- Sits in the base of a hydraulic arm, between two 20 mm plates 104 mm apart, and anchors the cylinder that slews the arm.
- Datum: slew axis at mid-height, x ahead, y to port.
- M16 mounting bolts pass through at (-165, -35), (-315, -35) and (-315, 115). A fourth, at (-165, 115), has its own spacer.
- The plates bring M8 screws at (-300, 5) and (-215, -35), top and bottom.
- Cylinder: 20 mm pin at (-300, 48), eye 28 wide and 22 in radius. From 30 mm ahead of the pin it is a barrel 64 across. Its far end swings on a 66 mm crank about the slew axis, ±60° from +y.
- It pushes with 41 kN and pulls with 30 kN.
- The pin must stay put, yet be drawn for service.
- Sea water. Four a year.

The block has to reach three bolts and the pin while the barrel swings in front of it. That makes an L: a back 62 mm thick behind the cylinder, and a 40 mm leg beside it for the forward bolt. The front of the back stands 26 mm ahead of the pin, so the barrel, which begins at 30, clears it.

I mill it from 6061-T6 and anodise it. At 104 deep, half the outline is cut from each face. The inner corner has a 14 mm radius so that a stout cutter can reach down.

A pocket 29 high and 76 wide takes the eye and leaves an 11 mm wall behind. The pin then bears on 75 mm of block: 41,000/(20 x 75) = 27 MPa, before the plates take any share. An M6 set screw from the back, 32 mm above the middle, holds the pin and lets it go again.

The part in OpenSCAD (millimetres):

```openscad
// Base block. Parts the base plates, and anchors the slew cylinder.

$fn = 96;
eps = 0.01;

FORK = 104;
EYE_W = 28;
ANCHOR = [300, 48];
BASE_HOLES = [for (x = [-165, -315], y = [-35, 115]) [x, y]];  // 4 x M16 on a 150 square
STACK_SCREWS = [[-300, 5], [-215, -35]];
LOCK_AT = 32;  // the set screw that holds a cylinder's pin, from the middle of the fork
PIN = 20;
M8_PITCH = 1.25;
M16_CLEAR = 17.5;
SLEW_ANCHOR = [-ANCHOR[0], ANCHOR[1]];

back = SLEW_ANCHOR[0];
across = SLEW_ANCHOR[1];

function unit(v) = v / norm(v);

// The arc that rounds corner p, on the way from a to b.
function arc(a, p, b, r) =
    let (
        u = unit(a - p),
        v = unit(b - p),
        half = acos(u * v) / 2,
        centre = p + unit(u + v) * r / sin(half),
        first = p + u * r / tan(half) - centre,
        start = atan2(first[1], first[0]),
        turn = -sign(cross(u, v)) * (180 - 2 * half),
        steps = ceil($fn / 4)
    )
    [for (i = [0:steps]) centre + r * [cos(start + turn * i / steps), sin(start + turn * i / steps)]];

// A polygon; the third number rounds that corner.
module outline(points) {
    n = len(points);
    flat = [for (p = points) [p[0], p[1]]];
    polygon([for (i = [0:n - 1])
        each arc(flat[(i + n - 1) % n], flat[i], flat[(i + 1) % n], points[i][2])]);
}

// Holes that go down from z = 0.
module drill(spots, d, depth) {
    for (p = spots)
        translate([p[0], p[1], -depth])
            cylinder(d = d, h = depth + eps);
}

// Blind threads, with the core hole two pitches deeper.
module tap(spots, d, depth, pitch) {
    drill(spots, d, depth);
    drill(spots, d - pitch, depth + 2 * pitch);
}

module lock_hole(wall) {
    translate([0, 0, wall])
        drill([[0, 0]], 6, wall);
}

difference() {
    translate([0, 0, -FORK / 2])
        linear_extrude(FORK)
            outline([
                [-336, -55, 20],
                [-145, -55, 15],
                [-145, -15, 15],
                [back + 26, -15, 14],
                [back + 26, 135, 20],
                [-336, 135, 20]
            ]);

    // pocket for the eye of the slew cylinder
    translate([back - 25, across, 0])
        rotate([90, 0, 90])
            linear_extrude(60)
                offset(r = 8.5)
                    square([76 - 2 * 8.5, EYE_W + 1 - 2 * 8.5], center = true);

    translate([0, 0, FORK / 2]) {
        drill(BASE_HOLES, M16_CLEAR, FORK + eps);
        drill([SLEW_ANCHOR], PIN, FORK + eps);
    }

    // stack screws, from both faces
    for (side = [0, 1])
        mirror([0, 0, side])
            translate([0, 0, FORK / 2])
                tap(STACK_SCREWS, 8, 18, M8_PITCH);

    translate([back, across, LOCK_AT])
        rotate([0, -90, 0])
            lock_hole(36);
}
```
